This piece is the left wall of a walking robot's trunk, used indoors, 200 a year. Measured forward (x) and up (z) from the hip axis in mm, its inner face takes a base plate's ear (x −6 to 44, z 82 to 119), two 6 mm shelves on z 140 and 252 (x −78 to 31), a 6 mm rack on x −44 (z 292 to 362), a 7 mm neck plate on z 366 (x 5 to 33) and a handle bracket round (−64,350); its outer face takes a shoulder mount, whose 57 mm drive passes through at (−5,335), and covers and battery ears at (49,315), (30,285), (30,249), (43,128), (−66,300), (−56,100), (−21,130), (−21,264), (−70,165), (−70,232) and (0,133), and a cable clip at (−52,336). A battery slides through at x −62 to 11, z 146 to 250.5, and the bracket brings in 500 N acting at x −256.

Every neighbour meets a flat face, so a flat plate does the job: 6061, laser-cut, then drilled, reamed and tapped.

The handle decides the thickness. Its 500 N act 192 mm behind the bracket's three M5 screws and load the worst one with about 3.2 kN. The countersink is 2.85 mm deep and half of it doesn't count, so 3.6 of the plate's 5 mm bear: 3,200 / (5 × 3.6) = 178 MPa of bearing pressure, about two thirds of the 276 MPa that 6061-T6 yields at. Five millimetres also leave about 2 mm under the countersunk heads, which must lie flush because covers and shoulder mount sit on that face.

Base, shelves, rack and neck plate are each located by two dowels. Their holes are 0.05 to 0.1 mm large, so the plate slides on over all of them. The battery's window has 1.5 mm of play at its sides and top, and the shoulder's is 58 mm. Further windows pass cables or save weight.

The part in CadQuery (millimetres):

```python
"""Left side plate."""

import math
import cadquery as cq

SHOULDER_X, SHOULDER_Z = -5, 335
CLEAR_D = {3: 3.4, 5: 5.5}
SUNK_HEADS = {3: 6.72, 5: 11.2}
BASE_DOWEL, FRAME_DOWEL = 4, 3
DOWEL_PLAY = {BASE_DOWEL: 0.05, FRAME_DOWEL: 0.1}  # in the piece that slides onto it
SMALL_D = 57
FRAME_Y = 66
SIDE_T = 5
SHELF_T = 6
FRAME_OUT = FRAME_Y + SIDE_T
SIDE_PLATE = ((-62, 83.5, 4), (46, 82, 4), (52, 130, 20), (57, 322, 12), (34, 375, 6), (-50, 375, 6), (-75, 361, 5), (-80, 340, 20), (-80, 112, 10))
NECK_PLATE_Z = 366
NECK_PLATE_T = 7
BASE_ROWS = (2, 36)
BASE_MIDDLE = 103
SHELF_Z = 140
DECK_Z = 252
RACK_X, RACK_LOW, RACK_HIGH = -44, 292, 362
BATTERY_X = (-62, 11)
BATTERY_TOP = 250.5
BATTERY_R = 4
BATTERY_PLAY = 1.5
HANDLE_Z = 346


def outline(*corners):
    """A closed wire in (x, z) through corners (u, v, radius)."""
    points = [cq.Vector(u, v) for u, v, _ in corners]
    wire = cq.Workplane("XZ", origin=(0, FRAME_Y, 0))
    for i, (p, (_, _, r)) in enumerate(zip(points, corners)):
        a = (points[i - 1] - p).normalized()
        b = (points[(i + 1) % len(points)] - p).normalized()
        half = a.getAngle(b) / 2
        back = r / math.tan(half)
        start, end = p + a * back, p + b * back
        middle = p + (a + b).normalized() * (r / math.sin(half) - r)
        wire = wire.lineTo(start.x, start.y) if i else wire.moveTo(start.x, start.y)
        wire = wire.threePointArc((middle.x, middle.y), (end.x, end.y))
    return wire.close()


def panel(u0, u1, v0, v1, r):
    return outline((u0, v0, r), (u1, v0, r), (u1, v1, r), (u0, v1, r))


def grid(us, vs):
    return [(u, v) for u in us for v in vs]


def seats(plate, points):
    """Points (x, z) on the plate's outer face."""
    outside = cq.Workplane("ZX", origin=(0, FRAME_OUT, 0))
    return plate.copyWorkplane(outside).pushPoints([(z, x) for x, z in points])


BASE_BOLTS = grid(BASE_ROWS, (BASE_MIDDLE - 9.5, BASE_MIDDLE + 9.5))
BASE_DOWELS = grid(BASE_ROWS, [BASE_MIDDLE])  # they carry the trunk's pitching moment
SHELF_BOLTS = grid((-74, 20), [z + SHELF_T / 2 for z in (SHELF_Z, DECK_Z)])
SHELF_DOWELS = grid((-67, 27), [z + SHELF_T / 2 for z in (SHELF_Z, DECK_Z)])
NECK_PLATE_BOLTS = grid((15, 23), [NECK_PLATE_Z + NECK_PLATE_T / 2])
NECK_PLATE_DOWELS = grid((8.5, 29.5), [NECK_PLATE_Z + NECK_PLATE_T / 2])
RACK_BOLTS = grid([RACK_X + SHELF_T / 2], (RACK_LOW + 6, RACK_HIGH - 10))
RACK_DOWELS = grid([RACK_X + SHELF_T / 2], (RACK_LOW + 14, RACK_HIGH - 18))
FRAME_DOWELS = SHELF_DOWELS + NECK_PLATE_DOWELS + RACK_DOWELS
BRACKET_BOLTS = [(-69, HANDLE_Z - 8), (-69, HANDLE_Z + 8), (-53, HANDLE_Z + 13)]
CHEST_BOLTS = [(49, 315), (30, 285), (30, 249), (43, 128)]
BACK_BOLTS = [(-66, 300), (-56, 100)]
PANEL_BOLTS = [(-21, 130), (-21, 264)]
CUP_BOLTS = grid((SHOULDER_X - 26, SHOULDER_X + 26), (SHOULDER_Z - 26, SHOULDER_Z + 26))
BATTERY_BOLTS = [(-70, 165), (-70, 232), (0, 133)]
SIDE_CLIP = (-52, 336)


def battery_window(play):
    (back, front), low, top, r = BATTERY_X, SHELF_Z + SHELF_T - 0.5, BATTERY_TOP + play, BATTERY_R + play
    return outline((back - play, low, 2), (front + play, low, 2), (front + play, top, r), (back - play, top, r))


def make_left_side_plate():
    windows = (
        battery_window(BATTERY_PLAY),
        panel(-46, -14, 96, 122, 8),
        panel(22, 45, 152, 244, 8),
        outline((-62, DECK_Z + SHELF_T, 6), (-36, DECK_Z + SHELF_T, 6), (-36, 272, 6), (18, 272, 8), (18, 291, 8), (-62, 291, 8)),  # for the battery's lead and the arm's
        panel(-68, -48, 308, 330, 6),
    )
    plate = outline(*SIDE_PLATE).extrude(-SIDE_T)
    for window in windows:
        plate = plate.cut(window.extrude(-SIDE_T))
    plate = seats(plate, [(SHOULDER_X, SHOULDER_Z)]).hole(SMALL_D + 1)

    # Countersunk clearance holes
    for d, points in ((5, BASE_BOLTS + BRACKET_BOLTS), (3, SHELF_BOLTS + NECK_PLATE_BOLTS + RACK_BOLTS)):
        plate = seats(plate, points).cskHole(CLEAR_D[d], SUNK_HEADS[d], 90)

    for dowel, points in ((BASE_DOWEL, BASE_DOWELS), (FRAME_DOWEL, FRAME_DOWELS)):
        plate = seats(plate, points).hole(dowel + DOWEL_PLAY[dowel])

    # Tapped holes
    plate = seats(plate, CHEST_BOLTS + BACK_BOLTS + PANEL_BOLTS + CUP_BOLTS + [SIDE_CLIP]).hole(3)
    return seats(plate, BATTERY_BOLTS).hole(4)


result = make_left_side_plate()
```
